The gear room of an actuator is open on both broad faces. Design a lid that keeps fingers and dirt out and grease in. It carries no pressure and comes off for greasing and before a bake.

Dimensions start at the body's front edge, on its centre line; both faces are alike, except that a plug's notch, 16 mm wide, runs out through the rear edge of one. The body is 206 mm wide up to y 194, then 140 wide up to y 230. The opening starts at y 50. It is 184 wide up to y 182, then at most 114 wide up to y 226. M4 threads lie at x ±96, y 38 and at x ±63, y 218.

The lid may not reach past the body's edges, and with its fastenings it may stand at most 7 mm off the face. 800 a year, as cheap as possible.

With no pressure to hold, a flat sheet is enough: 1 mm of 5052-H32, laser cut and anodised. It needs no bends and no press tool.

The outline follows the body's stepped shape, 1 mm inside its edges at the sides and the rear, so no sharp rim stands out if the holes are slightly off. In front it begins at y 32. It overlaps the opening by 18 mm there, by 10 mm or more at the sides, and by 3 mm at the rear end beside the plug's notch, where the body leaves no more.

Four 4.5 mm holes take M4 button-head screws; sheet and head together stand 3.2 mm off the face. The shape is symmetrical about the centre line, so the same piece turned over fits the other face, and there is only one part to stock.

CAD program (CadQuery, mm):

```python
"""Cover. Here y = 0 lies 18 mm ahead of the body's front edge, so each y is 18 more than in the brief."""

import cadquery as cq

CLEAR = {3: 3.4, 4: 4.5, 5: 5.5, 6: 6.6}  # clearance holes
SIDES = (1, -1)
BODY_X, SHOULDER_Y, TAIL_X, BODY_END, BODY_R = 103, 212, 70, 248, 3
CORNER_R = 6.5
COVER_T, COVER_Y, COVER_INSET = 1, 50, 1
COVER_SCREWS = [(s * x, y) for x, y in ((96, 56), (63, 236)) for s in SIDES]


def symmetric(half, thickness):
    """A plate that is symmetric about y, from the corners (x, y, radius) of its right half in rising order."""
    corners = half + [(-x, y, r) for x, y, r in reversed(half)]
    plate = cq.Workplane("XY").polyline([c[:2] for c in corners]).close().extrude(thickness)
    for x, y, r in corners:
        corner = cq.selectors.NearestToPointSelector((x, y, thickness / 2))
        plate = plate.edges("|Z").edges(corner).fillet(r)
    return plate


cover = symmetric(
    [
        (BODY_X - COVER_INSET, COVER_Y, BODY_R - COVER_INSET),
        (BODY_X - COVER_INSET, SHOULDER_Y - COVER_INSET, BODY_R - COVER_INSET),
        (TAIL_X - COVER_INSET, SHOULDER_Y - COVER_INSET, CORNER_R + COVER_INSET),
        (TAIL_X - COVER_INSET, BODY_END - COVER_INSET, BODY_R - COVER_INSET),
    ],
    COVER_T,
)
cover = (
    cover.faces(">Z")
    .workplane(origin=(0, 0, COVER_T))
    .pushPoints(COVER_SCREWS)
    .hole(CLEAR[4])
)

result = cover
```
